In the front wall of an underwater gripper's base, power leads turn back into a duct through an open slot. This part covers the lower part of that slot, so that nothing in the tank catches the leads. Take the duct's floor, on the slot's centreline, as datum. The wall is 3 mm thick, and the slot is 11 mm wide and 7.15 mm high from the floor. At least the lowest 3 mm must be covered. The top 3 mm must stay open, because potting resin is poured in there. Two 2.5 mm holes go through the wall, 8.8 mm to each side and 2.15 mm above the floor. The part sees only light knocks, in sea water. Twenty a year are needed.

Light knocks and 20 a year suit a print in PETG, which also melts cleanly under a hot iron. The cover is a plate 23 x 5.8 mm and 1.2 mm thick. It reaches 6 mm past the slot on each side, and its top edge lies 3.65 mm above the duct's floor, which leaves 3.5 mm open for pouring.

Two 2.2 mm pegs go through the wall's holes and are staked inside the duct to heads 3.8 mm across and 0.6 mm high, so no screws are needed.

The pegs sit 1.4 mm above the plate's middle. There the heads clear the duct's floor by 0.25 mm; on the middle line they would run into it. The outer edges have a 0.3 mm chamfer. It prints flat on its outer face with the pegs upward. The program draws the guard as staked, and those heads wouldn't pass the 2.5 mm holes. For the print, set `staked = False`: the pegs are then plain and 4.8 mm long, and the 1.8 mm that stands out of the wall melts down into the head.

CAD program (OpenSCAD, mm):

```openscad
// Lead guard. The flat olive cover over the slot in which the green leads turn back into the duct. It lies on z = 0, its pegs pointing down.
//
// The origin is the middle of the plate's inner face, 0.75 mm above the duct's floor; on the gripper y points up and z out of the wall.
// GUARD_Z and GUARD_PEG_Z are heights from a level 7.85 mm below the duct's floor.

$fn = 96;
eps = 0.01;

EDGE_BREAK = 0.3;
WALL = 3;
GUARD_W = 23;
GUARD_Z = 5.7;
GUARD_H = 5.8;
GUARD_T = 1.2;
GUARD_PEG_X = 8.8;
GUARD_PEG_Z = 10;
GUARD_PEG_D = 2.2;
GUARD_HEAD = [3.8, 0.6];
SIDES = [-1, 1];
GUARD_MID = GUARD_Z + GUARD_H / 2;
staked = true;

head_d = staked ? GUARD_HEAD[0] : GUARD_PEG_D;
head_h = staked ? GUARD_HEAD[1] : GUARD_HEAD[1] * pow(GUARD_HEAD[0] / GUARD_PEG_D, 2);

module plate() {
    hull() {
        linear_extrude(GUARD_T - EDGE_BREAK)
            square([GUARD_W, GUARD_H], center = true);
        linear_extrude(GUARD_T)
            square([GUARD_W - 2 * EDGE_BREAK, GUARD_H - 2 * EDGE_BREAK], center = true);
    }
}

module peg() {
    translate([0, 0, -WALL - eps])
        cylinder(d = GUARD_PEG_D, h = WALL + 2 * eps);
    translate([0, 0, -WALL - head_h])
        rotate_extrude()
            polygon([
                [0, 0],
                [head_d / 2 - EDGE_BREAK, 0],
                [head_d / 2, EDGE_BREAK],
                [head_d / 2, head_h],
                [0, head_h]
            ]);
}

union() {
    plate();
    for (side = SIDES)
        translate([side * GUARD_PEG_X, GUARD_PEG_Z - GUARD_MID, 0])
            peg();
}
```
